This is the top member of a welded box girder in a 35 t rail cart. Measure x across from the girder's centreline and y along it from mid-length.

- It runs between end plates whose inner faces lie at y = ±2,732 mm. Deck sheets lie on top.
- Two upright webs stand under it, with outer faces at x = ±110. Leave room to join them along their outer faces.
- On the cart's inner side, a lift-off cover ends 102 mm from the centreline and needs at least 20 mm of support. Cross beams are cut to meet this edge.
- Lifting bosses of 60 mm diameter pass through at y = ±1,400. Each has a 70 mm collar below that pulls up with 35 kN.
- Compression at mid-length is about 180 kN.
- Indoors, with oil and scale. 120 a year.

The inner edge settles the width. The cover ends at 102 mm and wants 20 mm of support, so I go out to 125, which gives 23. Made symmetrical, the plate is 250 mm wide and leaves a 15 mm ledge outside each web for a fillet weld.

At 20 mm thick, 180 kN over 250 x 20 is 36 MPa, low for S235. The thickness also serves the lifting points. Each hole is 60.6 mm, so the boss slips in, and its collar bears on a ring of 964 mm². There 35 kN gives another 36 MPa, in compression, with no load on the weld.

The outline is a plain rectangle, 5,464 mm long, with two holes. Laser cutting makes both in one pass without tooling.

CAD program (CadQuery, mm):

```python
"""Chord."""

import cadquery as cq

DECK_L = 5500
CHORD_T = 20
PLATE_T = 10
DECK_LIP = 8
END_Y = DECK_L / 2 - DECK_LIP
INSIDE_Y = END_Y - PLATE_T
CHORD_W = 250
HOIST_Y = 1400
HOIST_D = 60
WELD_PLAY = 0.6  # the holes are this much larger than the lifting bosses, which are welded in

result = (
    cq.Workplane("XY")
    .box(CHORD_W, 2 * INSIDE_Y, CHORD_T)
    .faces(">Z")
    .workplane(origin=(0, 0, 0))
    .pushPoints([(0, -HOIST_Y), (0, HOIST_Y)])
    .hole(HOIST_D + WELD_PLAY)
)
```
